This frame holds up the sheet-metal cover around the motor of a satellite mechanism. The motor unit, 88 mm across at its widest, must slide out through it, on an axis 62 mm above the frame's foot.

Datum: middle of the foot's underside, y across, z up. The foot stands on an aluminium plate with M4 threads at y ±33 and 4 mm dowels, 4 mm proud, at y ±18. The cover's inner faces lie at y ±54.5 and z 114. A seal 1 mm thick when squeezed goes between frame and cover. M4 cover screws come in through the roof at y ±33 and through each wall at z 27 and 78, all in the frame's middle plane. They need steel threads, as the cover comes off often.

Along the motor's axis, stay within 17 mm of that plane. The cover weighs under 0.5 kg, so at 20 g it pulls with less than 100 N. Eight a year.

A closed ring does the job: 107 wide, 113 high and 27 long, which leaves the 1 mm for the seal on top and sides. It is milled from 6061-T6 plate, with 4.5 mm radii in the window's corners for the cutter.

The rim is 4 mm thick all round. That is the length of a flanged M4 insert with an M6 × 0.75 outside thread, so each of the six inserts ends flush inside. The opening is 99 × 105 mm. The 88 mm motor unit passes with 5.5 mm at each side and 3 mm at the top.

One dowel fits a reamed hole and the other a slot 5 mm long across the frame, so small errors in their spacing don't matter. The screw holes are 4.5 mm and leave the placing to the dowels. The two top edges have 1 mm chamfers, where the seal can fold over without being cut.

The model, in CadQuery:

```python
"""Outer frame."""

import cadquery as cq

SIDES = (-1, 1)
CLEAR = {2.5: 2.9, 3: 3.4, 4: 4.5, 5: 5.5, 6: 6.6}
LEAD_IN = 0.5
EASY = 0.02  # added to reamed and bored holes that a pin, journal or ring must slide in
CORNER_R = 4.5  # inside corners of milled pockets
DOWEL_D = 4
DOWEL_SLOT_L = 5  # of a frame's two dowels, one stands in a hole and one in a slot
FRAME_CHAMFER = 1  # on the two top edges, where the seal folds over
FRAME_W = 107
FRAME_H = 113
RIM = 4
SIDE_HOLE_ZS = (27, 78)
COVER_INSERT_D = 6
OUTER_L = 27
OUTER_HOLE_Y = 33
OUTER_DOWEL_Y = 18
OUTER_SCREWS = [(0, s * OUTER_HOLE_Y) for s in SIDES]
OUTER_DOWELS = [(0, s * OUTER_DOWEL_Y) for s in SIDES]
INSIDE_W = FRAME_W - 2 * RIM
OUTER_TOP_HOLES = [(0, s * OUTER_HOLE_Y) for s in SIDES]

window = (
    cq.Workplane("XY", origin=(0, 0, RIM))
    .box(OUTER_L, INSIDE_W, FRAME_H - 2 * RIM, centered=(True, True, False))
    .edges("|X")
    .fillet(CORNER_R)
)
top_holes = (
    cq.Workplane("XY", origin=(0, 0, FRAME_H))
    .pushPoints(OUTER_TOP_HOLES)
    .circle(COVER_INSERT_D / 2)
    .extrude(-RIM)
)
side_holes = (
    cq.Workplane("XZ")
    .pushPoints([(0, z) for z in SIDE_HOLE_ZS])
    .circle(COVER_INSERT_D / 2)
    .extrude(FRAME_W / 2, both=True)
)
screw_holes = cq.Workplane("XY").pushPoints(OUTER_SCREWS).circle(CLEAR[4] / 2).extrude(RIM)
dowel_slot = (
    cq.Workplane("XY")
    .center(*OUTER_DOWELS[1])
    .slot2D(DOWEL_SLOT_L, DOWEL_D + EASY, 90)
    .extrude(RIM)
)
underside = cq.Workplane("XY").workplane(invert=True)

frame = (
    cq.Workplane("XY")
    .box(OUTER_L, FRAME_W, FRAME_H, centered=(True, True, False))
    .edges("|X and >Z")
    .chamfer(FRAME_CHAMFER)
    .cut(window)
    .cut(top_holes)
    .cut(side_holes)
    .cut(screw_holes)
)

# A reamed hole, and a slot in line with it.
frame = (
    frame.copyWorkplane(underside)
    .pushPoints(OUTER_DOWELS)
    .cskHole(DOWEL_D + EASY, DOWEL_D + 2 * LEAD_IN, 90, depth=RIM)
    .cut(dowel_slot)
)

result = frame
```
